- Carries the eyepiece lenses and moves them to focus.
- Datum: the foot of a fixed sleeve; positions at star focus, mm toward the eye.
- Sleeve: internal three-start thread, major 31.1, minor 29.1, lead 10.5, from 5 to 12; then a smooth 34 bore to 33.5.
- Travel: 2.5 inward and 7.5 outward, with a stop at each end. The tube goes in from the eye side.
- Lenses: 28 diameter, clear 26.4, stacked with spacers from 17.3 to 47.8. A threaded ring holds them.
- Field stop: 21.4 diameter at 15.3.
- A hand ring with a 34 bore is clamped on by three M3 screws at 41.8, and must come off for service.
- O-rings of 1.5 cord: one keeps splashes out of the sleeve and gives drag, one seals the last lens.
- Turned by fingers, at about 0.15 N m. 6,000 a year.

Lenses, thread and guide must be concentric, so it is one turned piece of 6061, black anodised, with the three-start thread chased on it.

The guide is 33.92 mm, 0.08 mm under the sleeve's bore. It begins with a shoulder at 14.5 mm, which meets the end of the sleeve's thread after 2.5 mm inward. The outward stop must go on after the tube is in, so the front end has an M27 x 0.5 thread for a screwed ring. The running thread starts at −2.5 mm, so this ring strikes after 7.5 mm.

The sliding O-ring sits in a 31.35 mm groove at 15.5 mm and stays in the smooth bore at both ends of travel. It is squeezed only 12%, to turn lightly.

Inside, the field stop is a 0.8 mm lip. The lenses stack in a 28.1 mm bore behind an M30 x 0.5 ring. A shallow groove under the clamp screws keeps their marks below the surface, so the hand ring still slides off.

The part in CadQuery (millimetres):

```python
"""Lens tube. Carries the field stop and three lens groups, and runs in the sleeve's three-start thread."""

import math
import cadquery as cq


class Thread:
    def __init__(self, d, pitch, start, end):
        self.d, self.pitch, self.start, self.end = d, pitch, start, end


class Lens:
    def __init__(self, edge, r_front, r_rear):
        self.edge, self.r_front, self.r_rear = edge, r_front, r_rear


GLAND_W = 2
GLAND_DEPTH = 1.2
GUIDE_BORE = 34
SLEEVE_HELIX = Thread(31.1, 3.5, 5, 12)
STARTS, HELIX_DEPTH, HELIX_FLOOR, HELIX_ANGLE = 3, 1, 1.5, 30
FOCUS_IN, FOCUS_OUT = 2.5, 7.5  # from a star: a dioptre takes 0.28, an object at 25 m takes 6.9
LEAD = STARTS * SLEEVE_HELIX.pitch
TUBE_D, TUBE_L, TUBE_BORE = GUIDE_BORE - 0.08, 51.2, 23.5
TUBE_GLAND_D = 31.35
TUBE_GLAND_Z = 15.5
TUBE_STEP = SLEEVE_HELIX.end + FOCUS_IN
TUBE_NOSE, TUBE_HELIX = Thread(27, 0.5, -6.7, -3.8), Thread(SLEEVE_HELIX.d - 0.2, SLEEVE_HELIX.pitch, SLEEVE_HELIX.start - FOCUS_OUT, 12)
TUBE_WAIST_D = TUBE_HELIX.d - 2 * HELIX_DEPTH - 0.2
FIELD_STOP_D = 21.4
FIELD_STOP_Z = 15.3
FIELD_STOP_T = 0.8
OCULAR_D, OCULAR_CLEAR, OCULAR_Z, SPACER_L = 28, 26.4, 17.3, 6
FIELD_FLINT, FIELD_LENS = Lens(11, -34, 22), Lens(1.5, 22, -21)  # n 1.805, V 25.4 and n 1.620, V 60.3
MIDDLE_LENS = Lens(1.5, 130, -130)  # n 1.713, V 53.8
EYE_LENS, EYE_FLINT = Lens(1.5, 20, -54), Lens(3, -54, 0)  # n 1.713, V 53.8 and n 1.805, V 25.4
MIDDLE_Z = OCULAR_Z + FIELD_FLINT.edge + FIELD_LENS.edge + SPACER_L
EYE_LENS_Z = MIDDLE_Z + MIDDLE_LENS.edge + SPACER_L
RETAINER_Z = EYE_LENS_Z + EYE_LENS.edge + EYE_FLINT.edge
EYE_GLAND_Z = RETAINER_Z - (EYE_FLINT.edge + GLAND_W) / 2
TUBE_REAR = Thread(30, 0.5, EYE_GLAND_Z + GLAND_W, TUBE_L)
FOCUS_Z = 28.3
GRUB_Z = 13.5
GRUB_GROOVE_D, GRUB_GROOVE = 32.4, (FOCUS_Z + GRUB_Z - 1.55, FOCUS_Z + GRUB_Z + 1.55)


def rod(d, z0, z1):
    return cq.Workplane("XY", origin=(0, 0, z0)).circle(d / 2).extrude(z1 - z0)


def root_d(thread):
    """Diameter of the relief behind an outside thread."""
    return thread.d - 1.4 * thread.pitch


def helicoid(thread):
    """A ring with the three-start trapezoidal focusing thread."""
    floor = thread.d / 2 - HELIX_DEPTH
    mouth, flare = floor + 1.2 * HELIX_DEPTH, 1.2 * HELIX_DEPTH * math.tan(math.radians(HELIX_ANGLE / 2))
    groove = (
        cq.Workplane("XZ")
        .polyline([
            (floor, -HELIX_FLOOR / 2),
            (mouth, -HELIX_FLOOR / 2 - flare),
            (mouth, HELIX_FLOOR / 2 + flare),
            (floor, HELIX_FLOOR / 2),
        ])
        .close()
        .sweep(cq.Workplane(obj=cq.Wire.makeHelix(LEAD, LEAD, floor)), isFrenet=True)
    )
    ring = rod(thread.d, thread.start, thread.end).cut(rod(OCULAR_CLEAR, thread.start, thread.end))
    for k in range(-STARTS - 1, 2 * STARTS):
        ring = ring.cut(groove.translate((0, 0, k * thread.pitch)))
    return ring


tube = (
    rod(TUBE_NOSE.d, TUBE_NOSE.start, TUBE_NOSE.end)
    .union(rod(root_d(TUBE_NOSE), TUBE_NOSE.end, TUBE_HELIX.start))
    .union(rod(TUBE_WAIST_D, TUBE_HELIX.start, TUBE_STEP))
    .union(rod(TUBE_D, TUBE_STEP, TUBE_GLAND_Z))
    .union(rod(TUBE_GLAND_D, TUBE_GLAND_Z, TUBE_GLAND_Z + GLAND_W))
    .union(rod(TUBE_D, TUBE_GLAND_Z + GLAND_W, GRUB_GROOVE[0]))
    .union(rod(GRUB_GROOVE_D, *GRUB_GROOVE))
    .union(rod(TUBE_D, GRUB_GROOVE[1], TUBE_L))
    .cut(rod(TUBE_BORE, TUBE_NOSE.start, FIELD_STOP_Z - FIELD_STOP_T))
    .cut(rod(FIELD_STOP_D, 0, FIELD_STOP_Z))
    .cut(rod(OCULAR_CLEAR, FIELD_STOP_Z, OCULAR_Z))
    .cut(rod(OCULAR_D + 0.1, OCULAR_Z, TUBE_L))
    .cut(rod(OCULAR_D + 2 * GLAND_DEPTH, EYE_GLAND_Z, TUBE_REAR.start))
    .cut(rod(TUBE_REAR.d, TUBE_REAR.start, TUBE_L))
)
tube = tube.faces("<Z").edges(cq.selectors.RadiusNthSelector(-1)).chamfer(0.4)
tube = tube.faces(">Z").edges(cq.selectors.RadiusNthSelector(-1)).chamfer(0.4)

result = tube.union(helicoid(TUBE_HELIX))
```
